When someone pushes the fingers of a prosthetic hand shut, its 1 mm drive cord goes slack, and this piece must keep the turns on their spool. From the spool's axis and the front face of the 14.6 mm gear behind it, the spool has a hub 7.4 mm across and 2.8 mm long, a barrel of 5.2 mm over the next 2.6 mm, and then an 8.6 mm flange. The cord leaves the barrel toward the fingers, 3.1 mm to one side. A worm passes 6.4 mm from the axis on the other side. The palm's floor starts 5.5 mm behind the gear's face, is 2.5 mm thick, and has a 2.4 mm hole 3.1 mm to the cord's side and 8.8 mm toward the fingers. The spool must still pull out forward while this piece stays; ten a year.

A ring that leaves room for only one layer of cord stops a slack turn from climbing over its neighbour. The load is almost nothing, so it is printed in PA12, and only the bore is drilled to size.

The bore is 7.8 mm. Round the 5.2 mm barrel that leaves 1.3 mm, enough for one 1 mm cord but not two, and the 7.4 mm hub still slides out through it. The ring is 5 mm long in a 5.4 mm gap, so it clears gear and flange by 0.2 mm each. Outside it is 11 mm, which stays at least 0.9 mm short of the worm.

The cord leaves through a channel 2 mm wide, cut in the front half of the ring at its 3.1 mm offset. Behind the channel a 2 mm arm runs out to a 2 mm peg. The peg passes the gear's rim with 1 mm to spare, is bonded into the floor's hole and ends 0.2 mm short of its far side. It keeps the ring from turning with the spool, and from coming out with it.

CAD program (build123d, mm):

```python
"""Cord keeper. The origin is on the spool's axis at the ring's back, 0.2 mm in front of the wheel's face; z runs forward, y to the fingers and x to the cord's side. It is shut in round the spool's hub, between wheel and flange. Its arm lies behind the cord; its peg, bonded in the floor, keeps it in place when the spool is drawn off."""

from build123d import *

SEAM_Y = 4.5
LEAD_IN = 0.3
CORD = 1
END_PLAY = 0.2
MOTOR_Y = -2
WHEEL_WIDTH = 3
SPOOL_BARREL_D = 5.2
SPOOL_HUB = 2.8
SPOOL_BARREL = 2.6
SPOOL_AT = WHEEL_WIDTH / 2  # from the middle of the wheel
SPOOL_CORD_R = (SPOOL_BARREL_D + CORD) / 2
KEEPER_D, KEEPER_BORE, KEEPER_ARM, KEEPER_PEG_Z = 11, 7.8, 2, 8.8
KEEPER_LENGTH, KEEPER_FLOOR = SPOOL_HUB + SPOOL_BARREL - 2 * END_PLAY, SPOOL_HUB - 2 * END_PLAY
KEEPER_Y = MOTOR_Y - SPOOL_AT - END_PLAY  # its back; like MOTOR_Y, the wheel's middle, and SEAM_Y, the floor's far side, on the hand's own y, which runs backward
CUT = Mode.SUBTRACT
ON_BASE = (Align.CENTER, Align.CENTER, Align.MIN)
DOWN = (0, 0, -1)


def slab(xs, ys, zs, mode=Mode.ADD):
    """A box between two values on each axis."""
    with Locations((min(xs), min(ys), min(zs))):
        Box(abs(xs[1] - xs[0]), abs(ys[1] - ys[0]), abs(zs[1] - zs[0]), align=Align.MIN, mode=mode)


def rod(start, way, d, length, mode=Mode.ADD):
    with Locations(Plane(start, z_dir=way)):
        Cylinder(d / 2, length, align=ON_BASE, mode=mode)


def hole(start, way, d, depth, lead_in=0.0, point=False):
    """A hole from a face, with a chamfered mouth and the drill's point if asked for."""
    rod(start, way, d, depth, CUT)
    if lead_in:
        with Locations(Plane(start, z_dir=way)):
            Cone(d / 2 + lead_in, d / 2, lead_in, align=ON_BASE, mode=CUT)
    if point:
        with Locations(Plane(Vector(start) + Vector(way) * depth, z_dir=way)):
            Cone(d / 2, 0, 0.3 * d, align=ON_BASE, mode=CUT)


def both(width):
    return (-width / 2, width / 2)


arm, peg = [SPOOL_CORD_R + x for x in both(KEEPER_ARM)], (SPOOL_CORD_R, KEEPER_PEG_Z)
with BuildPart() as keeper:
    Cylinder(KEEPER_D / 2, KEEPER_LENGTH, align=ON_BASE)
    slab(arm, (0, KEEPER_PEG_Z), (0, KEEPER_FLOOR))
    rod((*peg, KEEPER_FLOOR), DOWN, KEEPER_ARM, KEEPER_FLOOR + SEAM_Y - END_PLAY - KEEPER_Y)
    chamfer(keeper.edges().group_by(Axis.Z)[0], LEAD_IN)
    hole((0, 0, KEEPER_LENGTH), DOWN, KEEPER_BORE, KEEPER_LENGTH)
    slab(arm, (0, KEEPER_D), (KEEPER_FLOOR, KEEPER_LENGTH), CUT)

result = keeper.part
```
